An upright worm shaft in a robot's wheel drive needs guiding at its lower end. The robot has two drives and we build only one robot, so make two.

The bush sits in a 10 mm reamed hole in a 3 mm aluminium floor. Heights are from that floor's upper face. The shaft's foot is 3.95 mm in diameter and ends at 1.2 mm. A ball bearing far above locates the shaft lengthways, so the foot must float.

The worm starts at 9.7 mm. A hex key passes on each side, which leaves a circle of 19 mm around the shaft.

The shaft turns at 3,200 rpm with about 10 N sideways. If the wheel skids, that rises to about 65 N for a moment. The drive is open to the room and is greased by hand every 50 hours. Grease must not drip on the floor.

Running sideways load is small but the speed is 0.66 m/s, so a greased phosphor-bronze bush suits it. The bore is reamed to 4.00 mm, which gives the 3.95 mm foot 0.05 mm of play.

I let the bush stand 6 mm above the floor. After chamfers the shaft is guided over about 4.2 mm. The pressure is 10 / (4 x 4.2) = 0.6 MPa running and about 3.9 MPa in a skid. Below the worm 3.7 mm stays free, and the 12 mm outside diameter clears both keys.

The bore is blind and holds its grease. It is reamed to the level of the floor's upper face, 1.2 mm below the shaft's end, so the foot never touches bottom. The pilot drill goes a little deeper and still leaves 1.26 mm of bronze.

A 10.03 mm spigot presses into the floor and ends flush below it. It is turned first, then the bore is made from a collet.

CAD program (build123d, mm):

```python
"""Foot bush."""

from build123d import *

BRACKET_T = 3
MOTOR_SHAFT = 4
PRESS = 0.03
LEAD_IN = 0.3
FOOT_SEAT, FOOT_D, FOOT_H, FOOT_PILOT, FOOT_DEPTH, FOOT_POCKET = 10, 12, 6, 3.8, 6, 6.6


def turned(outline):
    """A half section of (radius, height) points, for revolving about z."""
    with BuildSketch(Plane.XZ) as half:
        Polygon(*outline, align=None)
    return half.sketch


FOOT_APEX = FOOT_H - FOOT_POCKET - 0.3 * FOOT_PILOT

r, bore, c, reamed = (FOOT_SEAT + PRESS) / 2, MOTOR_SHAFT / 2, LEAD_IN, FOOT_H - FOOT_DEPTH
with BuildPart() as part:
    revolve(turned([(0, -BRACKET_T), (r - c, -BRACKET_T), (r, c - BRACKET_T), (r, 0), (FOOT_D / 2, 0), (FOOT_D / 2, FOOT_H), (bore + c, FOOT_H), (bore, FOOT_H - c),
                    (bore, reamed), (FOOT_PILOT / 2, reamed), (FOOT_PILOT / 2, FOOT_H - FOOT_POCKET), (0, FOOT_APEX)]), Axis.Z)

result = part.part
```
